A resolver's stator sits in a recess behind a motor's rear bearing. During test it is turned by hand to set the motor's timing and then has to stay at that angle. Three small holders do this.

Datum is the shaft axis. The resolver's flange is 37 mm across and level with the casting round it; its body, 34 mm across, rises beyond. M3 threads lie on a 45 mm circle, 120 degrees apart. Between the flange and a 48 mm circle the casting is 0.3 mm lower, and from 49 mm outward it is level with the flange again, but only on a boss 8.6 mm across round each thread; the floor round the bosses is 4 mm lower. A wall stands at 66 mm.

The resolver should come out without the holders' screws being removed, as loose screws get lost among the wiring. Loads are only vibration and the slight drag of the signal. We use 36,000 a year.

Each holder is a small bridge. It rests on the resolver's flange at one end and on the level casting at the other, with the screw between them over the lowered ring. The screw force therefore reaches the flange instead of going straight into the casting.

The shape is a 10.4 mm disc with one flat, 3.9 mm from the hole. With the round side inward it reaches to 17.3 mm radius: it laps the flange by 1.2 mm and clears the body by 0.3 mm. Loosened and turned half round, its flat stands at 18.6 mm, just outside the flange's 18.5 mm, and the resolver slides out past it with every screw still in place.

Spring steel, 1.5 mm thick, keeps its push as the screw settles. The 3.2 mm hole leaves little play, because the flat frees the flange by only 0.1 mm. The part is pierced and blanked in one stroke, tumbled and blackened.

CAD program (CadQuery, mm):

```python
"""Resolver clamp. Turned with its flat inward, it lets the resolver out.
The origin is the screw hole's centre on the underside, 22.5 mm from the shaft axis; while the clamp holds, x points away from that axis."""

import cadquery as cq

CLAMP_D, CLAMP_T, CLAMP_FLAT = 10.4, 1.5, 3.9
BOARD_HOLE = 3.2

flat = (
    cq.Workplane("XY")
    .box(CLAMP_D, CLAMP_D, CLAMP_T, centered=(False, True, False))
    .translate((CLAMP_FLAT, 0, 0))
)

clamp = (
    cq.Workplane("XY")
    .circle(CLAMP_D / 2)
    .extrude(CLAMP_T)
    .cut(flat)
    .edges("|Z and >X")
    .fillet(1)
    .faces(">Z")
    .workplane(origin=(0, 0, 0))
    .hole(BOARD_HOLE)
)

result = clamp
```
